A robot's three lamp flaps each turn half a turn in a round column, shut to open. Design the plate that closes a flap's end, top and bottom alike: 2,400 a year.

Datum is the turning axis; the column's axis lies at x = -192.
- Skin: bonded to the plate's edge on the plus x side, inside radius 217 about the column's axis, 158 mm wide.
- Pivot: 12 mm spigot, three M3 screws on a 26 mm circle.
- Lamp carrier: M4 screws at x = 9, y = ±30.
- Switch flag: an M4 screw at y = 55 or -55.
- Stop: a fixed 5 mm pin, at the flap's top end only, 68 mm from the axis. With the flap shut it is at y = -68, with it open at y = +68, and it passes the minus x side between.

The column's sill should look closed in both positions. A hand may force the flap against the pin with 8 N m.

Open, the flap shows its other side, so both long edges follow the column's curve. That makes a lens, 50 mm thick in the middle and 150 mm long, with edges of radius 216.85 that leave 0.15 mm for glue under the skin.

The stop is cut into the same outline, on the top plates only. On the minus x side each tip is notched from y = 62 outward, up to x = 2.5. What remains there stays within 64 mm of the axis, so the pin passes with about 1.5 mm to spare and meets a notch's face at each end of the half turn. The pin's force is 8/0.068 = 118 N, which bends the 13 mm wide tip by only about 4 MPa.

All threads are symmetric about the x axis, so one pattern of holes fits top and bottom. The notches stay off the bottom plates: with the flap open they would face outward, and leave a gap 13 mm long and up to 18 mm deep at each end of the sill. No pin stands there, so the bottom plates, 1,200 a year, are cut without them, as the full 150 mm lens, and close the sill in both positions. The top plates do show that gap when the flap is open, but they lie above the lamps, not at the sill, and the pin needs the notches. The program draws the top plate, and with NOTCHED set to False the bottom one.

I use 6 mm aluminium, laser-cut, then drilled and tapped. It gives the M3 and M4 screws enough thread, and the skin a broad edge to stick to.

CAD program (build123d, mm):

```python
"""Flap end, for the top or the bottom. Lens-shaped, so that the bottom one closes the sill both shut and open. The stop pin meets one notch of the top one when the flap is shut, and the other when it is open."""

import math
from build123d import *

PITCH = {3: 0.5, 4: 0.7, 5: 0.8, 6: 1.0, 8: 1.25}
WALL = 3
COLUMN_R = 220
DOME_TOP = 1363.5
FLAP_AXIS = 192
PIVOT_SPIGOT = 12
END_T, END_W, END_SCREW_R, END_TAB, SENSOR_Y = 6, 150, 13, (9, 30), 55
FLAP_STOP = (5, 16)
END_NOTCH_Y = 62
END_NOTCH_R = 3
NOTCHED = True  # the top plate; False draws the bottom one, which is the full lens


def polar(radius, angle, z=0):
    return (radius * math.cos(math.radians(angle)), radius * math.sin(math.radians(angle)), z)


def circle(radius, count, start=0, x=0, y=0):
    return [(x + p[0], y + p[1]) for p in (polar(radius, start + 360 * k / count) for k in range(count))]


def rounded(corners):
    """A polygon of corners (x, y) or (x, y, radius)."""
    with BuildSketch() as shape:
        Polygon(*[c[:2] for c in corners], align=None)
        for x, y, *radius in corners:
            if radius:
                fillet(shape.vertices().sort_by_distance((x, y, 0))[0], radius[0])
    return Sketch([f if f.normal_at().Z > 0 else -f for f in shape.faces()])


def oblong(xs, ys, *radius):
    return rounded([(xs[i], ys[j], *radius) for i, j in ((0, 0), (1, 0), (1, 1), (0, 1))])


def about(size, middle=0):
    return (middle - size / 2, middle + size / 2)


def drill(d, places, depth=None):
    with Locations(*places):
        Hole(d / 2, depth or 2 * DOME_TOP)


def tap(size, places, depth=None):
    """Tapped holes; the pilot of a blind one runs three pitches deeper."""
    drill(size, places, depth)
    if depth:
        drill(size - PITCH[size], places, depth + 3 * PITCH[size])


with BuildPart() as plate:
    with BuildSketch():
        Rectangle(100, END_W)
        for side in (-1, 1):
            with Locations((side * FLAP_AXIS, 0)):
                Circle(COLUMN_R - WALL - 0.15, mode=Mode.INTERSECT)
            if NOTCHED:
                add(oblong((-END_W, FLAP_STOP[0] / 2), (side * END_NOTCH_Y, side * END_W), END_NOTCH_R), mode=Mode.SUBTRACT)
    extrude(amount=END_T)
    drill(PIVOT_SPIGOT + 0.2, [(0, 0)])
    tap(3, circle(END_SCREW_R, 3, 180))
    tap(4, [(END_TAB[0], y) for y in about(2 * END_TAB[1])] + [(0, y) for y in about(2 * SENSOR_Y)])

result = plate.part
```
